The rod joins a 40 mm piston to a tool plate. Datum: the plate end.

An M8 screw through the plate enters this end by 16 mm; the plate's seat is 15.5 mm wide and 2 mm deep, and the rod must leave it some sideways play. A fitter needs to hold the rod with a 13 mm spanner between plate and housing, where 12 mm is free.

Further along runs a 16 mm plain bush and a polyurethane seal whose free lip measures 15.3 mm. The rod is pushed through both from the piston end, plate end first, and must not nick the lip.

The piston stack starts 128 mm from the datum. It has 10 mm holes, is 37 mm long, and is clamped by an M10 self-locking nut 11.4 mm high, to about 7.5 kN. Air at 12 bar pushes with 1,508 N and pulls with 1,267 N. Wet surroundings, 3,000 a year.

Stainless 304 suits the wet end and needs no plating. The rod is turned from oversize bar from both ends, its flats are milled, and it is ground last, to 15.96 mm, which gives at least 0.04 mm of clearance in the bush.

The first 9.5 mm is a 15 mm neck, and the spanner flats lie within it. Because the neck is smaller than the seal's free lip, the edges of the flats pass without touching. A 20 degree ramp then opens the lip gently to the full diameter. The same neck has 0.5 mm of play in the plate's seat. The M8 thread is 19 mm deep, enough for the screw.

At 128 mm a square shoulder takes the piston stack, and a 10 mm stud runs on for 50 mm, long enough for stack and nut. Only its last 16 mm is threaded, so the pieces sit on a smooth shank. The clamp load gives 7,500 / 58 = 129 MPa in the thread, below the yield of soft 304, about 205.

The model, in CadQuery:

```python
"""Piston rod."""

from math import radians, tan
import cadquery as cq

ROD_D = 16  # ISO 15552
RUN_FIT = 0.04  # comes off the piston rod
EDGE = 0.5
LEAD = 0.3  # lead-in of holes and spigots
SEAL_RAMP = 20  # degrees, wherever a lip seal is pushed over an edge
M8 = 8
M8_CORE = 6.8
TAP_ROOM = 4  # drilled beyond a blind thread
POINT_ANGLE = 140  # drill points
HOUSING_L = 100
SPIGOT_L = 4.5
HALF_L = 7.5
STUD_D, STUD_L, STUD_THREAD_L = 10, 50, 16
BUFFER_T = 2
BUFFER_PROUD = 1.5
BOSS_COLLAR = 4
PLATE_GAP = 22  # closes to 12, so the machine that takes the drive must guard it
ROD_SEAT = 2
ROD_THREAD_L = 19
ROD_FLATS, ROD_FLATS_L = 13, 9  # ISO 15552
ROD_NECK_D, ROD_NECK_L = 15, 9.5  # under the rod seal's free lip, so that no edge of the flats meets it
PISTON_Y = HOUSING_L + SPIGOT_L + BUFFER_PROUD + HALF_L
ROD_END_Y = -PLATE_GAP - ROD_SEAT
ROD_L = PISTON_Y - HALF_L + BUFFER_T - BOSS_COLLAR - ROD_END_Y
RAMP = tan(radians(SEAL_RAMP))


def half_section(corners):
    """The sketch that a round piece is revolved from; corners are (diameter, z)."""
    return cq.Workplane("XZ").polyline([(d / 2, z) for d, z in corners]).close()


def point_length(d):
    return d / 2 / tan(radians(POINT_ANGLE / 2))


def tapped_end():
    """M8 for the plate's screw, in the end at z = 0."""
    depth = ROD_THREAD_L + TAP_ROOM
    return half_section([
        (0, 0), (M8 + 2 * EDGE, 0), (M8, EDGE), (M8, ROD_THREAD_L),
        (M8_CORE, ROD_THREAD_L), (M8_CORE, depth), (0, depth + point_length(M8_CORE)),
    ]).revolve(360, (0, 0, 0), (0, 1, 0))


d, stud, end = ROD_D - RUN_FIT, STUD_D - RUN_FIT, ROD_L + STUD_L
rod = half_section([
    (0, 0), (ROD_NECK_D - 2 * LEAD, 0), (ROD_NECK_D, LEAD), (ROD_NECK_D, ROD_NECK_L), (d, ROD_NECK_L + (d - ROD_NECK_D) / 2 / RAMP),
    (d, ROD_L - LEAD), (d - 2 * LEAD, ROD_L), (stud, ROD_L), (stud, end - STUD_THREAD_L),
    (STUD_D, end - STUD_THREAD_L), (STUD_D, end - 1), (STUD_D - 2, end), (0, end),
]).revolve(360, (0, 0, 0), (0, 1, 0))
rod = rod.cut(tapped_end())
flats = (
    cq.Workplane("XY")
    .pushPoints([(0, side * (ROD_FLATS + ROD_D) / 2) for side in (1, -1)])
    .box(ROD_D, ROD_D, ROD_FLATS_L, centered=(True, True, False))
)

result = rod.cut(flats)
```
